- Holds the switchgear of a machine's electrical bay, and is wired on the bench before it goes in.
- Datum: the bay's floor, the plate's middle, and the face that the gear sits on.
- Gear: three 700 mm DIN rails at heights 195, 375 and 555 mm, and two wiring ducts at 285 and 465. All take M5 screws at 340 mm either side of the middle. An earth screw M5 sits at x = 320, height 135.
- Floor threads M6: 24 mm in front of the face, at x = -340, 0 and 340.
- Two M6 stays from the rear wall end 3 mm behind the face, at x = ±340, height 660.
- Free room: 448 mm to the left, 401 to the right, 699 high.
- Load: 9 kg of gear, in a machine that is rolled over door sills.
- Quantity: 100 per year.

One bent sheet does the whole job. A foot flange 43 mm deep takes the three floor screws, and the upright face carries the gear. At the top two screws go into the stays, so the 9 kg can't sway when the machine rolls.

The sheet is 3 mm galvanised steel, which fills the space between face and stays. It needs no paint, so rails and earth screw touch bare zinc.

The plate is 780 mm wide and 675 mm high, which leaves 11 mm to the nearer side wall. Each side has a 38 mm return, bent forward past the ends of the 700 mm rails. The returns stiffen the tall edges and leave the back free for nuts. They start 12 mm above the floor to stay clear of the foot's bend. Laser cutting puts all the holes in at once.

The model, in build123d:

```python
"""Mounting plate, drawn where it stands in the machine: the bay's floor is at z = 145, the plate's middle at x = 450, and the face for the gear at y = 100, looking toward -y."""

import functools
import math
from build123d import *

CLEAR = {3: 3.4, 4: 4.5, 5: 5.5, 6: 6.6, 8: 9, 10: 11, 12: 13.5}
BASE_Z = 145
CAB_W = 300
RAIL_T = 3
SIDE_Y = CAB_W / 2
PLATE_X, PLATE_Y, PLATE_TOP, DIN_Z, DUCT_Z, DIN_L = (60, 840), 100, 820, (700, 520, 340), (610, 430), 700
STAY_Z = 805
EARTH_AT = (770, 280)


def outline(*points, plane=Plane.XZ):
    with BuildSketch(plane) as sketch:
        Polygon(*points, align=None)
    return sketch.sketch


def bent_strip(points, t, radius, plane):
    """The section of sheet t thick, bent to an inside radius along a middle line."""
    line = [Vector(*p) for p in points]
    ways = [(b - a).normalized() for a, b in zip(line, line[1:])]
    sides = []
    for side in (1, -1):
        edges, last = [], line[0] + Vector(0, 0, side).cross(ways[0]) * t / 2
        for corner, a, b in zip(line[1:], ways, ways[1:]):
            turn, inward = math.copysign(1, a.cross(b).Z), (b - a).normalized()
            centre = corner + inward * (radius + t / 2) / math.cos(math.acos(a.dot(b)) / 2)
            r = radius + t / 2 - side * turn * t / 2
            start, end = (centre - Vector(0, 0, turn).cross(w) * r for w in (a, b))
            edges += [Edge.make_line(last, start), Edge.make_three_point_arc(start, centre - inward * r, end)]
            last = end
        sides.append([*edges, Edge.make_line(last, line[-1] + Vector(0, 0, side).cross(ways[-1]) * t / 2)])
    ends = [Edge.make_line(sides[0][k] @ u, sides[1][k] @ u) for k, u in ((0, 0), (-1, 1))]
    return plane * Face(Wire([*sides[0], *sides[1], *ends]))


@functools.cache
def turned(*points):
    with BuildPart() as part:
        revolve(outline(*points), Axis.Z)
    return part.part


def drill(d, depth):
    """Cuts a plain hole from each current location, down its z."""
    add(turned((0, 1), (d / 2, 1), (d / 2, -depth), (0, -depth)), mode=Mode.SUBTRACT)


def facing(point, way):
    return Plane(point, z_dir=way).location


def about(middle, span):
    return (middle - span / 2, middle + span / 2)


PLATE_HOLES = [(x, PLATE_Y - 24) for x in (PLATE_X[0] + 50, sum(PLATE_X) / 2, PLATE_X[1] - 50)]


def side_holes(xs, zs, y=-SIDE_Y):
    return [facing((x, y, z), (0, -1, 0)) for x in xs for z in zs]


DIN_X = sum(PLATE_X) / 2
DIN_SCREWS = about(DIN_X, DIN_L - 20)

y, (x0, x1) = PLATE_Y + RAIL_T / 2, PLATE_X
with BuildPart() as part:
    extrude(bent_strip([(PLATE_Y - 40, BASE_Z + RAIL_T / 2), (y, BASE_Z + RAIL_T / 2), (y, PLATE_TOP)], RAIL_T, RAIL_T, Plane.YZ.offset(x0 + 2 * RAIL_T)), x1 - x0 - 4 * RAIL_T, dir=(1, 0, 0))
    extrude(bent_strip([(x0 + RAIL_T / 2, PLATE_Y - 35), (x0 + RAIL_T / 2, y), (x1 - RAIL_T / 2, y), (x1 - RAIL_T / 2, PLATE_Y - 35)], RAIL_T, RAIL_T, Plane.XY.offset(BASE_Z + 12)),
            PLATE_TOP - BASE_Z - 12, dir=(0, 0, 1))
    with Locations(*((x, y, BASE_Z + RAIL_T) for x, y in PLATE_HOLES), *side_holes(DIN_SCREWS, [STAY_Z], PLATE_Y)):
        drill(CLEAR[6], RAIL_T + 1)
    with Locations(*side_holes(DIN_SCREWS, DIN_Z + DUCT_Z, PLATE_Y), *side_holes(EARTH_AT[:1], EARTH_AT[1:], PLATE_Y)):
        drill(CLEAR[5], RAIL_T + 1)

result = part.part
```
